Every leg of an eight-legged toy is driven by a rod from a turning crank pin. The pin is 4.5 mm across, with 3.3 mm between the gear's face and its collar. On one straight line from it, the rod carries a lower rocker 17 mm away and the leg 37.5 mm away. Both lie in the next layer outward, 3.05 mm from centre to centre, are 2.8 mm thick and have 3.45 mm eyes with two notches of 2.05 mm, 1.65 mm off the eye's axis. On its inner side the rod sweeps past the edge of a fixed plate. With the leg held in mid-stride and the motor stalled, the crank pulls with 27 N and the leg with 31 N. It runs dry, and a child assembles it without tools. 800,000 are needed a year.

Both neighbours have notched eyes, so the rod gets two moulded studs with lugs: push the eye on, turn it, and it stays. The crank eye is a plain 4.75 mm bore, 2.8 mm thick, with 0.25 mm of play.

The leg pulls 3.45 mm to the side of the blade's middle, and this bends the blade more than anything else. At the narrow end, 5.8 by 2 mm, this gives 31 × 3.45 / (5.8 × 2² / 6) = 28 MPa, and the direct pull adds 3 MPa, against about 40 MPa for ABS. The blade widens to 7.2 mm in the middle.

A rod that leans under this load could hook on the plate. I therefore keep its inner side one flat face from end to end, and put all extra thickness at the eye and studs on the outer side.

It is injection moulded, parted in the blade. Four windows under the lugs let the core form them, so there are no slides.

CAD program (FreeCAD, mm):

```python
"""Connecting rod. Crank eye at the origin, studs at elbow and knee. The side toward the plate is one flat face, which slides over the plate's edge."""

import math
import FreeCAD as App
import Part
from FreeCAD import Vector

DRAFT, DEEP_DRAFT = 1, 0.6
PLAY = 0.25  # in moulded pivots, across and along
LEAD = 0.3  # lead-in chamfers
EDGE = 0.3  # rounded edges
ROD_L, ELBOW_L = 37.5, 17  # crank eye to knee, and to elbow
BLADE_T, EYE_T = 2, 2.8
ROD_W = (5.8, 7.2)
EYE_D, BIG_EYE_D, ELBOW_PAD_D = 7.4, 8.8, 6.4
LAYER = EYE_T + PLAY  # from one link to the next
ROD_MIDDLE = (BLADE_T - EYE_T) / 2  # of the rod's blade, from the middle of its eye
STUD_D = 3.2
LUG_D, LUG_AT, LUG_T = 1.8, 1.65, 1.1
LUG_WINDOW_D, LUG_WINDOW_FLAT = 2.3, 1.25  # lets the mould's core reach the underside of a lug
JOURNAL_D = 4.5


def lug_windows(depth):
    """From so far under the stud's foot up to its lugs."""
    height = depth + LAYER + PLAY
    inset = height * math.tan(math.radians(DEEP_DRAFT))
    radius = LUG_WINDOW_D / 2
    cones = [Part.makeCone(radius, radius - inset, height, Vector(x, 0, -depth)) for x in (-LUG_AT, LUG_AT)]

    # what stays between the two flats
    flat, y = LUG_WINDOW_FLAT, -STUD_D
    outline = Part.makePolygon([
        Vector(-flat, y, -depth),
        Vector(-flat - inset, y, height - depth),
        Vector(flat + inset, y, height - depth),
        Vector(flat, y, -depth),
        Vector(-flat, y, -depth),
    ])
    web = Part.Face(outline).extrude(Vector(0, 2 * STUD_D, 0))
    return [cone.cut(web) for cone in cones]


def post(diameter, height, lead=0.0, draft=DEEP_DRAFT):
    """Stands on z = 0 and narrows toward its top, which may have a lead-in."""
    top = diameter / 2 - height * math.tan(math.radians(draft))
    pin = Part.makeCone(diameter / 2, top, height - lead)
    if lead:
        pin = pin.fuse(Part.makeCone(top, top - lead, lead, Vector(0, 0, height - lead)))
    return pin


def bayonet_stud():
    """Stands on z = 0 and holds one eye."""
    stud = post(STUD_D + 0.04, LAYER + PLAY + LUG_T + LEAD, LEAD - 0.05)
    lugs = [Part.makeCylinder(LUG_D / 2, LUG_T, Vector(x, 0, LAYER + PLAY)) for x in (-LUG_AT, LUG_AT)]
    return stud.multiFuse(lugs).removeSplitter()


def boss(diameter, thickness, proud=0.0):
    """A drafted disc about z = 0; its upper face may stand proud."""
    upper = post(diameter, thickness / 2 + proud, draft=DRAFT)
    lower = post(diameter, thickness / 2, draft=DRAFT).rotated(Vector(0, 0, 0), Vector(1, 0, 0), 180)
    disc = upper.fuse(lower).removeSplitter()
    rims = [e for e in disc.Edges if isinstance(e.Curve, Part.Circle) and abs(e.CenterOfMass.z) > 0.1]
    return disc.makeFillet(EDGE, rims)


def bowed_blade(length, widths):
    """From the origin along +X, widest in the middle."""
    end, middle = widths[0] / 2, widths[1] / 2
    bow = middle - end
    radius = ((length / 2) ** 2 + bow ** 2) / (2 * bow)
    blade = Part.makeBox(length, 4 * middle, 2 * BLADE_T, Vector(0, -2 * middle, -BLADE_T))
    # each long side is part of the rim of a wide disc
    disc = boss(2 * radius, BLADE_T)
    for side in (-1, 1):
        blade = blade.common(disc.translated(Vector(length / 2, side * (middle - radius), 0)))
    return blade


def mouths(diameter, bottom, top):
    """A through bore from bottom to top, straight between its lead-ins."""
    radius = diameter / 2
    bore = Part.makeCylinder(radius, top - bottom - 2 * LEAD, Vector(0, 0, bottom + LEAD))
    return bore.multiFuse([
        Part.makeCone(radius + LEAD, radius, LEAD, Vector(0, 0, bottom)),
        Part.makeCone(radius, radius + LEAD, LEAD, Vector(0, 0, top - LEAD)),
    ])


rod = bowed_blade(ROD_L, ROD_W).translated(Vector(0, 0, ROD_MIDDLE))
for x, diameter in ((0, BIG_EYE_D), (ELBOW_L, ELBOW_PAD_D), (ROD_L, EYE_D)):
    eye = boss(diameter, BLADE_T, EYE_T - BLADE_T)
    rod = rod.fuse(eye.translated(Vector(x, 0, ROD_MIDDLE))).removeSplitter()
rod = rod.cut(mouths(JOURNAL_D + PLAY, -EYE_T / 2, EYE_T / 2))
for x in (ELBOW_L, ROD_L):
    foot = Vector(x, 0, EYE_T / 2)
    rod = rod.fuse(bayonet_stud().translated(foot))
    for window in lug_windows(EYE_T):
        rod = rod.cut(window.translated(foot))

result = rod.removeSplitter()
Part.show(result)
```
